This skin closes the nose end of a medical cart. Heights are from the floor; x and y are from the arm's axis, with the nose towards −x.

Two steel plates back it. The base plate's top edge, at 137 mm, reaches x −248 and y ±236, with corners of 153 mm radius. The shelf's, at 618 mm, reaches x −219 and, cut back, y ±196, with corners of 124 mm. Their edges have M4 threads at (−236, ±142, 131.3) and (−182, ±170, 614.3).

Flat side panels end at x −101.5. The top cover's skirt ends at 825 mm and narrows upward; at 831 mm its inside lies at y ±198 and x −210. Spills must run off outside.

Two outriggers, 90 mm wide and between 125 and 137 mm high, leave the base plate, with 6 mm fillets, at 45 degrees towards (−300, ±330). The skin must come off with the cover and outriggers in place. 200 a year; little money for tooling.

At 200 a year an injection mould of this size doesn't pay, so the shell is vacuum formed from 5 mm flame-retardant ABS and then trimmed, notched and drilled. Counting the ends that are cut off, 0.31 m² of sheet stretches to 0.51 m², which leaves the drawn 3 mm on average. A female mould holds the outside to size under the skirt.

The two plates set its slope: 29 mm over 481 mm of height is 3.5 degrees. The sheet is drawn towards the nose, so draft comes from the curve of the sides, which is still 2.7 degrees at their trimmed edges. The wall runs from 120 to 831 mm. Its top 6 mm stand inside the cover's skirt, about 1.5 mm clear, so water drips off the skirt outside it.

To come off, the shell drops 7 mm and slides away at the nose. On the way down it is drawn 1 mm towards the nose, as its slope takes 0.4 mm at the plates' edges, where it has 0.1 mm of play. Its top is then 1 mm below the skirt. The notches for the outriggers reach up to 145 mm, so they still clear the steel by 1 mm, and they run out at the shell's side edges so that it can slide off level.

Four 5.5 mm holes take M4 screws, with room for the scatter of a formed part. A 1 mm gap is left to each panel.

CAD program (FreeCAD, mm):

```python
"""Nose shell."""

import math
import FreeCAD as App
import Part
from FreeCAD import Vector

CLEAR = {2: 2.4, 2.5: 2.9, 3: 3.4, 4: 4.5, 5: 5.5, 6: 6.6, 8: 9}
SEAM = 825
SKIN = 3
TAPER = 3.5
LAP = 6  # shells and panels rise so far behind the cover's skirt, which sheds spills outside them; they have no joggle, so the skirt stands a wall proud
PLAN = (-210, 198, 115)  # the nose's corners at 810 mm, 15 below the seam: x, y to both sides, radius
PANEL = 204
BASE_AT = 125
BASE_THICK = 12
SHELF_AT = 610
SHELF_THICK = 8
CASTORS = tuple((-300, y) for y in (-330, 330))
OUTRIGGER, OUTRIGGER_ROOT, OUTRIGGER_ANGLE, OUTRIGGER_FILLET = 90, 260, 45, 6  # the base plate's arms, which carry the castors
NOTCH, NOTCH_RUN = (OUTRIGGER + 2 * OUTRIGGER_FILLET + 4, BASE_THICK + LAP + 2), 140  # in the shells' skirts, for the outriggers; it runs out at the shell's edge

SLOPE = math.tan(math.radians(TAPER))
SHELL_FOOT = BASE_AT - 5
CENTRE_X, CENTRE_Y = PLAN[0] + PLAN[2], PLAN[1] - PLAN[2]  # of the corners' curves, the same at every height


def corner_radius(z, wall=0):
    return PLAN[2] + (SEAM - 15 - z) * SLOPE - wall


def plan_at(z, wall=0):
    """The nose's outline at a height, open towards the cart's middle."""
    r = corner_radius(z, wall)
    x, y = CENTRE_X, CENTRE_Y
    d = r * math.sqrt(0.5)
    back_left, left = Vector(x, y + r, z), Vector(x - r, y, z)
    right, back_right = Vector(x - r, -y, z), Vector(x, -y - r, z)
    end_left, end_right = Vector(wall, y + r, z), Vector(wall, -y - r, z)
    return Part.Wire([
        Part.LineSegment(end_left, back_left).toShape(),
        Part.Arc(back_left, Vector(x - d, y + d, z), left).toShape(),
        Part.LineSegment(left, right).toShape(),
        Part.Arc(right, Vector(x - d, -y - d, z), back_right).toShape(),
        Part.LineSegment(back_right, end_right).toShape(),
        Part.LineSegment(end_right, end_left).toShape(),
    ])


def shell_body(wall=0, past=0):
    return Part.makeLoft([plan_at(z, wall) for z in (SHELL_FOOT - past, SEAM + LAP + past)], True, True)


SCREW_ROWS = BASE_AT + BASE_THICK / 2 + 0.5, SHELF_AT + SHELF_THICK / 2 + 0.5  # shells and panels are screwed to the plates' edges
SCREW_ANGLES = 157.5, 135  # beside an outrigger, and in the middle of the long curve


def notch_span(y):
    """Across an outrigger, and on towards the cart's middle, so that the shell slides off level."""
    side = -math.copysign(1, y)
    return sorted((-side * NOTCH[0] / 2, side * NOTCH_RUN))


def outrigger_notches():
    notches = []
    for x, y in CASTORS:
        y0, y1 = notch_span(y)
        box = Part.makeBox(OUTRIGGER_ROOT, y1 - y0, BASE_THICK + NOTCH[1], Vector(-OUTRIGGER_ROOT, y0, -BASE_THICK))
        turn = App.Rotation(Vector(0, 0, 1), math.copysign(180 - OUTRIGGER_ANGLE, y))  # x points outward
        notches.append(box.transformed(App.Placement(Vector(x, y, BASE_AT), turn).toMatrix()))
    return notches


def shell_holes():
    """Square to the outside of the shell, z pointing outward."""
    holes = []
    for z, angle in zip(SCREW_ROWS, SCREW_ANGLES):
        r = corner_radius(z)
        for side in (-1, 1):
            a = math.radians(angle)
            here = Vector(CENTRE_X + r * math.cos(a), side * (CENTRE_Y + r * math.sin(a)), z)
            turn = App.Rotation(Vector(0, 0, 1), side * angle) * App.Rotation(Vector(0, 1, 0), 90 - TAPER)
            hole = Part.makeCylinder(CLEAR[5] / 2, SKIN + 2, Vector(0, 0, -SKIN - 1))
            holes.append(hole.transformed(App.Placement(here, turn).toMatrix()))
    return holes


shell = shell_body().cut(shell_body(SKIN, 5))
shell = shell.cut(Part.makeBox(200, 800, 1000, Vector(-PANEL / 2 - 0.5, -400, 0)))
for tool in outrigger_notches() + shell_holes():
    shell = shell.cut(tool)

result = shell
Part.show(result)
```
